- Closes the fixed end of an air muscle and lets air in and out, at up to 4.2 bar.
- Inner tube: soft silicone, 6 or 7 mm bore with a 0.5 mm wall, bound on with 0.4 mm thread.
- Over it lies a braid 0.5 mm thick, gripped by a metal sleeve. From the sleeve's inner mouth, the sleeve is 9.7 mm inside, with a rolled bead of 8 mm inside diameter centred at 7.5 mm and up to 4.4 mm wide.
- The braid's pull, up to 211 N, must not pass through the silicone.
- Supply: polyurethane tube, 3 mm outside and 2 mm inside, pushed on at the outer end, 12.5 mm or more from the mouth.
- 150 a year, one size for both silicone tubes.

Sealing and pulling get separate places along one turned part. At the inner end an 8 mm barb stretches either silicone tube, and a 7.2 mm neck behind it takes the thread. Next come lands of 8.7 mm, which fill the sleeve less two braid walls. Between them is a groove 7 mm across and 5 mm wide, where the bead locks the bare braid.

A 5.2 mm bore runs in from the barb's end. It leaves 17 mm² under the groove, so even the full 211 N gives only 12 MPa. It also leaves the 1.2 mm air way less than 8 mm to drill, instead of the plug's whole 21 mm.

The outer end is a 6 mm spigot, 2.4 mm across, with a 2.8 mm barb for the 2 mm bore of the supply tube. All of it is round, so aluminium 6061-T6 bar on the lathe suits.

The model, in OpenSCAD:

```openscad
// Air plug. Z runs outward, toward the supply tube; the sleeve's inner mouth is at Z = -11.5.

$fn = 96;

STEM_D = 8;
STEM_TIP_D = 6.4;
STEM_NOSE = 2.5;
STEM_LAND = 0.8;
NECK_D = 7.2;
STEM_L = 4;
PLUG_D = 8.7;
PLUG_BORE = 5.2;
GROOVE_D = 7;
GROOVE_AT = 7.5;
GROOVE_W = 5;
CRIMP_L = 11.5;
PLUG_END = 1;      // the Z at which the 8.7 mm body ends and the spigot begins
// for tube 3 x 2, which is pushed on before crimping
SPIGOT_D = 2.4;
SPIGOT_L = 6;
BARB_D = 2.8;
BARB_TIP_D = 2;
BARB_L = 2;
BARB_LAND = 0.3;
AIR_BORE = 1.2;
PLUG_BORE_L = 9.5;

// A piece about Z from its half section (radius, z).
module turned(profile) {
    rotate_extrude() polygon(profile);
}

// A plug from the floor of its bore, round its inner end at start, to behind its groove. onward: a hole in that floor.
function stem(start, depth, onward = 0) =
    let (
        r = STEM_D / 2,
        R = PLUG_D / 2,
        G = GROOVE_D / 2,
        low = GROOVE_AT - GROOVE_W / 2,
        high = GROOVE_AT + GROOVE_W / 2,
        points = [
            [onward / 2, depth + 0.3 * (PLUG_BORE - onward)],
            [PLUG_BORE / 2, depth],
            [PLUG_BORE / 2, -STEM_NOSE],
            [STEM_TIP_D / 2, -STEM_NOSE],
            [r, 0],
            [r, STEM_LAND],
            [NECK_D / 2, STEM_LAND],
            [NECK_D / 2, STEM_L],
            [R, STEM_L],
            [R, low],
            [G, low],
            [G, high],
            [R, high]
        ]
    )
    [for (p = points) [p[0], start + p[1]]];

tip = PLUG_END + SPIGOT_L;
neck = tip - BARB_L - BARB_LAND;

turned(concat(
    stem(-CRIMP_L, PLUG_BORE_L, onward = AIR_BORE),
    [
        [PLUG_D / 2, PLUG_END],
        [SPIGOT_D / 2, PLUG_END],
        [SPIGOT_D / 2, neck],
        [BARB_D / 2, neck],
        [BARB_D / 2, tip - BARB_L],
        [BARB_TIP_D / 2, tip],
        [AIR_BORE / 2, tip]
    ]
));
```
